- Carries one support roller inside a rubber track and lets it follow uneven glass.
- Datum: the pivot's axis; y points away from the roller, z up. The glass lies at z -56.
- Pivot: a flange bush of 14 mm outside diameter and 12 mm length, pressed in from the wall side. Its flange, 20 mm wide and 1 mm thick, is part of that length and stays outside the arm.
- Roller axle: a knurled 12 mm spigot at (-60, -17.5), which must not turn. The roller's middle is 70 mm to the side.
- A coil spring of 12 mm outside and 8.4 mm inside diameter stands on the arm at y -60, z -2. It presses with 61 N on flat glass and 133 N at full rise.
- A fixed square bar has its underside at z 28. The arm must stop against it after dropping 4° and after rising 8°.
- The next part on the wall begins at y 35.
- Used at all four corners, left and right: 1,200 a year. Wet and gritty.

All functions lie in one plane, so the arm is a flat profile cut from 12 mm plate of 6061-T6. That thickness holds all 11 mm of the bush behind its flange and gives the spring a seat as wide as itself. Tumbling and anodising follow.

The stops cost no extra parts. A horn at y -36 meets the bar after 8° of rise, and a tail behind the pivot meets it after 4° of drop. The tail's face is cut at the angle at which it touches.

The spring stands straight above the roller, so their forces nearly cancel at the pivot. What remains is twist: 133 N × 70 mm = 9.3 N m. Beside the spring's seat the section is 12 × 27 mm and sees about 10 MPa.

A blind 5.98 mm hole takes a tight 6 mm dowel that keeps the spring in place. Bush and axle bores are reamed in a jig and chamfered at both faces, so one piece fits every corner.

The model, in FreeCAD:

```python
"""Swing arm. On flat glass it floats on its spring. The tail meets the spring bar at the bottom of the swing, the horn at the top."""

import math
import FreeCAD as App
import Part
from FreeCAD import Vector

RIGHT = Vector(1, 0, 0)
LEFT = Vector(-1, 0, 0)
DOWN = Vector(0, 0, -1)
LEAD_IN = 0.5
PLATE = 12
BELT_TOOTH, BELT_BACK, FACING = (5.3, 3.5, 2.5), 2, 6
ROLLER_D = 56
ROLLER_Y = 68
ROLLER_Z = FACING + BELT_BACK + BELT_TOOTH[2] + ROLLER_D / 2
PIVOT_Y = 128
PIVOT_Z = 56
SWING = (-4, 8)
PIN_D, BUSH_D = 12, 14
SPRING_BAR_Z = 84
SPRING_FOOT = 54


def outline(points):
    """A closed outline in the YZ plane; a third number rounds that corner."""
    corners = [Vector(0, p[0], p[1]) for p in points]
    bends = []
    for i, corner in enumerate(corners):
        if len(points[i]) > 2:
            radius = points[i][2]
            back = (corners[i - 1] - corner).normalize()
            ahead = (corners[(i + 1) % len(corners)] - corner).normalize()
            half = back.getAngle(ahead) / 2
            setback = radius / math.tan(half)
            middle = corner + (back + ahead).normalize() * (radius / math.sin(half) - radius)
            bends.append((corner + back * setback, middle, corner + ahead * setback))
        else:
            bends.append((corner, None, corner))
    edges = []
    for i, (start, middle, end) in enumerate(bends):
        if middle is not None:
            edges.append(Part.Arc(start, middle, end).toShape())
        edges.append(Part.LineSegment(end, bends[(i + 1) % len(bends)][0]).toShape())
    return Part.Face(Part.Wire(edges))


def lead_in(at, along, d):
    """The chamfer at the mouth of a bore."""
    mouth = round(d) / 2 + LEAD_IN
    return Part.makeCone(mouth, mouth - 1, 1, at, along)


def reamed(at, along, d, depth):
    return [Part.makeCylinder(d / 2, depth, at, along), lead_in(at, along, d)]


def both_ends(at, along, d, depth):
    """A through bore with a lead-in at each end."""
    far = at + along * depth
    return [*reamed(at, along, d, depth), lead_in(far, along * -1, d)]


ROLLER_ON_ARM = (ROLLER_Y - PIVOT_Y, ROLLER_Z - PIVOT_Z)
SWING_ARM_HOLES = [
    *both_ends(Vector(PLATE, 0, 0), LEFT, BUSH_D, PLATE),
    *both_ends(Vector(PLATE, *ROLLER_ON_ARM), LEFT, PIN_D, PLATE),
    *reamed(Vector(PLATE / 2, ROLLER_ON_ARM[0], SPRING_FOOT - PIVOT_Z), DOWN, 5.98, 6),  # tight for the 6 mm dowel
]

bar, seat, horn_y, (droop, rise) = SPRING_BAR_Z - PIVOT_Z, SPRING_FOOT - PIVOT_Z, -36, (math.radians(angle) for angle in SWING)
horn = (bar + horn_y * math.sin(rise)) / math.cos(rise)
tail = [(y, (bar + y * math.sin(droop)) / math.cos(droop)) for y in (14, 24)]
profile = [(-75, seat, 3), (-46, seat, 3), (horn_y, horn), (horn_y + 7, horn), (-16, 15, 6), (6, 15, 6), *tail, (24, 8, 6), (10, -17, 10), (-54, -31, 10), (-75, -31, 12)]
arm = outline(profile).extrude(RIGHT * PLATE)
for hole in SWING_ARM_HOLES:
    arm = arm.cut(hole)

result = arm
Part.show(result)
```
